Sliding sleeves on a lifter's yoke are locked to their square inner tubes by hand levers, and each sleeve needs a thread for its lever. The lever has an M8 stud 20 mm long with a dog point beyond it, which drops into a 6 mm hole in the inner tube; the stud passes a 9 mm hole in the sleeve's 4 mm wall, and its end must press on the inner tube, 6 mm below the sleeve's outer face, with some 6 kN. Six are used in each machine, 900 a year, and the levers are worked daily.

Four millimetres of wall is half a diameter of M8 thread and would soon strip, so a threaded boss is welded on the outside.

The stud fixes its height. Of 20 mm, 6 go to reach the inner tube, so 14 mm remain above the sleeve. A boss 12 mm high leaves 2 mm under the lever, so it clamps the tube before it bottoms on the boss.

That gives one and a half diameters of thread. At 6 kN the thread's shear is about 6,000 / (π × 8 × 12 × 0.5) = 40 MPa, which S235 carries, and this steel welds readily to the sleeve.

The outside is 18 mm, leaving 5 mm of wall round the thread and a ring 4.5 mm wide on the sleeve beyond the 9 mm hole. It is turned and tapped from bar, with a small chamfer on the upper edge where hands pass.

The model, in CadQuery:

```python
"""Clamp boss."""

import cadquery as cq

CLAMP_BOSS = (18, 12)

result = (
    cq.Workplane("XY")
    .circle(CLAMP_BOSS[0] / 2)
    .circle(8 / 2)
    .extrude(CLAMP_BOSS[1])
    .faces(">Z")
    .edges(cq.selectors.RadiusNthSelector(-1))
    .chamfer(0.5)
)
```
